The glue valve of a dispensing robot, and any camera or tool the user adds, bolt to one plate on the vertical carriage. We need 300 of these plates a year.

Datum: the carriage's middle, across and up.

- Carriage: M5 threads at ±48 across, 13 below and 37 above; 4 mm dowels at ±48 across, level with the middle, standing 4 mm proud.
- Valve: M5 screws in two columns 51 mm apart, 5 and 25 mm below the middle. Two 4 mm dowels, 10 mm to the right, at 15 above and 25 below. They stand 4 mm proud, and the screws reach 9.2 mm into the plate.
- The valve must also fit 20 and 40 mm lower, for flat work, and return to the same place each time.
- Other tools use the same two columns, at a pitch of 20 mm.
- Load: 3 kg besides the valve.
- A fixed cover lies close behind, so no screw may come out at the back.

The three valve heights shape this plate. The valve's dowels are 40 mm apart and the steps are 20 mm, so five reamed holes at a pitch of 20 mm serve all three positions. Each change-over is then located by dowels, with nothing to measure.

Two columns of seven M5 threads, from 85 mm below the carriage's middle to 35 mm above it, take the valve at every height and leave threads for other tools. That makes the plate 152 mm high, most of it below the carriage's middle. It is 112 mm wide, to take in the carriage screws 96 mm apart.

At 10 mm thick, screws that reach 9.2 mm stay inside. The threads run right through, so the plate doesn't stop a longer screw: those of other tools must reach no more than 10 mm into it. The carriage screws' heads are sunk 5.2 mm, so a wide tool can lie flat across them. The dowel holes are blind, those for the carriage from behind and those for the valve from the front.

It is milled from 6061 plate and anodised.

CAD program (CadQuery, mm):

```python
"""Tool plate. The origin is the middle of its back, with y up and z toward the front; the carriage's middle is at y = 29."""

import cadquery as cq

EAR_U = 48
Z_EARS = (-13, 37)
GRID = 20
Z_MID = 477
PLATE_W, PLATE_H, PLATE_T, PLATE_Z = 112, 152, 10, 476
MOUNT_X, MOUNT_Z = 25.5, range(420, 541, GRID)
MOUNT_PIN_X = 10  # dowel holes between them: the valve can be pinned 20 or 40 lower, for flat work on the bare table
CARRIAGE_Y = Z_MID + 28 - PLATE_Z
CLEARANCE = 5.5
COUNTERBORE = 9.5
DOWEL, PROUD = 4, 4  # ISO 2338: diameter, and how far they stand proud
SLIP = 0.03
REAM_SHORT = 0.6
POINT = 0.3  # length of a drill's point, in diameters
EDGE = 0.3  # broken edges of the plates

carriage = [(i * EAR_U, CARRIAGE_Y + s) for s in Z_EARS for i in (-1, 1)]
carriage_pins = [(i * EAR_U, CARRIAGE_Y) for i in (-1, 1)]
tool_pins = [(MOUNT_PIN_X, z - PLATE_Z) for z in MOUNT_Z[1:-1]]
tools = [(i * MOUNT_X, z - PLATE_Z) for z in MOUNT_Z for i in (-1, 1)]

plate = (
    cq.Workplane("XY")
    .box(PLATE_W, PLATE_H, PLATE_T, centered=(True, True, False))
    .edges("|Z").fillet(7)
    .faces(">Z").edges().chamfer(EDGE)
    .faces(">Z").workplane(origin=(0, 0, 0))
    .pushPoints(carriage).cboreHole(CLEARANCE, COUNTERBORE, 5.2)
    .pushPoints(tools).hole(5)
)

# Holes that go over dowels: countersunk, reamed, with the drill's end below
d = DOWEL - 0.2
r = (DOWEL + SLIP) / 2
sink = (DOWEL + 0.8) / 2
reamed = PROUD + 0.5
depth = reamed + REAM_SHORT
pin_hole = (
    cq.Workplane("XZ")
    .polyline([
        (0, 0),
        (sink, 0),
        (r, r - sink),
        (r, -reamed),
        (d / 2, -reamed),
        (d / 2, -depth),
        (0, -depth - POINT * d),
    ])
    .close()
    .revolve(360, (0, 0), (0, 1))
)

for x, y in tool_pins:
    plate = plate.cut(pin_hole.translate((x, y, PLATE_T)))
for x, y in carriage_pins:
    plate = plate.cut(pin_hole.mirror("XY").translate((x, y, 0)))

result = plate
```
